A carbon filter stands in a long bay behind the baths of a slide stainer. Design its cover, which lets vapour in and which users remove without tools to change the filter.

Positions are from the front edge of a shelf behind the filter (x forwards, z up from the shelf's top) and from the left wall (y).

- A step 99 mm below the shelf's top is flat to x = 67, then rounds off to x = 71, where a rail stands at least 4 mm above it. The cover can rest on the shelf and the step.
- The filter fills x = 3.5 to 53.5 and y = 33 to 503. Its top is at z = −14 and its pull tabs reach z = −2. Air enters its front face.
- A guide carriage passes behind x = −26.5, 3 mm above the shelf, and a bridge passes over at z = 13. The bridge can park at the right, clear of the cover.
- A gas spring takes the space up to y = 19, in front of x = 72. A fixed cover starts at y = 748.
- A beam over the bay reaches forwards to x = 64 and down to z = 66. The baths in front reach up to z = −55. Racks pass over them, in front of x = 83.
- Drips of solvent and dye; wiped daily.

The bay is open at the top and in front, so the cover is an angle with one long fold. I make it of 1 mm stainless 304. It weighs about 1 kg, so friction holds it against only 2 N or so. If wiping pushes it forwards, the rail stops it after 3 mm. If it were pushed back without a stop, its top would slide under the carriage with 2 mm to spare, but the front leg would near the filter and narrow the air's way in. So the top has two tabs 15 mm wide, at y = 38 and y = 700, cut free on three sides, bent down at x = 1 to 2 and reaching z = −10. They meet the shelf's edge after 1 mm and stay 4 mm above the filter, so the cover needs no fasteners. With the bridge parked at the right, it is lifted 45 mm, over the baths, and drawn forwards from under the beam.

A plain angle would be hard to grasp: fingers get under its left end, 24 mm from the wall, but the slots are too narrow for them and the right end is 1 mm from the fixed cover. Once it is lifted 45 mm, fingers on its top also have only 20 mm under the beam, which rules out a finger hole there. So the front leg has a lip near each end, 80 mm long and 10 mm deep, spot-welded on at z = −20, by which it is lifted from in front of the beam. Fingers have 34 mm between the lips and the baths. The weight hangs 24 mm behind the lips, about 0.12 Nm for each hand, which thumb and fingers hold level. With the cover against the rail, the lips reach x = 81, 2 mm short of the racks.

The top leg starts 20 mm behind the shelf's edge, which gives it a seat and leaves 6.5 mm to the passing carriage. It lies on the shelf and adds only 1 mm of height, well under the bridge. The front leg stands on the step 68 mm forward, where the rounding has dropped only 0.1 mm, and keeps a space of 13.5 mm before the filter for the air to spread.

Air comes in through 36 slots of 68 x 5 mm in the top, about 120 cm² together, spread over nearly the whole length of the filter. In the front they would face the splashes from the baths. The cover runs from y = 24 to 747, clear of the gas spring at one end and the fixed cover at the other.

CAD program (CadQuery, mm):

```python
"""Filter cover. The brief's datum lies at x = 100, y = 32, z = 291."""

import cadquery as cq

COVER_T = 1
STRUT_Y = 43
PITCH, STATIONS = 56, 13
STATION_Y = [70 + PITCH * k for k in range(STATIONS)]
LOAD_Y = STATION_Y[-1]
STEP_Z = 192
SHELF_Z = 291
FILTER_Y = 300
DRAWER_HALF = 38
TAB_Y = (70, 732)  # middles
LIP_Y = (66, 689)  # left ends


def bay_cover(start, end):
    top = SHELF_Z + COVER_T
    return (
        cq.Workplane("XZ", origin=(0, start, 0))
        .moveTo(168, STEP_Z)
        .lineTo(168, top - 2 * COVER_T)
        .tangentArcPoint((168 - 2 * COVER_T, top), relative=False)
        .lineTo(80, top)
        .lineTo(80, SHELF_Z)
        .lineTo(168 - 2 * COVER_T, SHELF_Z)
        .tangentArcPoint((168 - COVER_T, SHELF_Z - COVER_T), relative=False)
        .lineTo(168 - COVER_T, STEP_Z)
        .close()
        .extrude(start - end)
    )


def tab(y):
    """Bent down from the top; meets the shelf's edge if the cover is pushed back."""
    top, low = SHELF_Z + COVER_T, SHELF_Z - 10
    return (
        cq.Workplane("XZ", origin=(0, y - 7.5, 0))
        .moveTo(101, low)
        .lineTo(101, top - 2 * COVER_T)
        .tangentArcPoint((101 + 2 * COVER_T, top), relative=False)
        .lineTo(104, top)
        .lineTo(104, SHELF_Z)
        .lineTo(101 + 2 * COVER_T, SHELF_Z)
        .tangentArcPoint((101 + COVER_T, SHELF_Z - COVER_T), relative=False)
        .lineTo(101 + COVER_T, low)
        .close()
        .extrude(-15)
    )


def lip(start):
    """An angle, spot-welded to the front leg, to lift the cover by."""
    top = SHELF_Z - 20
    low = top - COVER_T
    return (
        cq.Workplane("XZ", origin=(0, start, 0))
        .moveTo(168, low)
        .lineTo(178, low)
        .lineTo(178, top)
        .lineTo(168 + COVER_T, top)
        .lineTo(168 + COVER_T, low + 15)
        .lineTo(168, low + 15)
        .close()
        .extrude(-80)
        .edges("|Z and >X")
        .fillet(4)
    )


# the openings that the tabs are bent out of
windows = (
    cq.Workplane("XY", origin=(97.5, 0, SHELF_Z))
    .pushPoints([(0, y) for y in TAB_Y])
    .rect(13, 17)
    .extrude(3.5, both=True)
)

slots = (
    cq.Workplane("XY", origin=(132, FILTER_Y, SHELF_Z))
    .rarray(9, 75, 6, 6)
    .slot2D(68, 5, 90)
    .extrude(3.5, both=True)
)

# it lifts out past the gas spring, with the bridge parked at the right
result = bay_cover(STRUT_Y + 13, LOAD_Y + DRAWER_HALF - 1).cut(slots).cut(windows)
for piece in [*map(tab, TAB_Y), *map(lip, LIP_Y)]:
    result = result.union(piece)
```
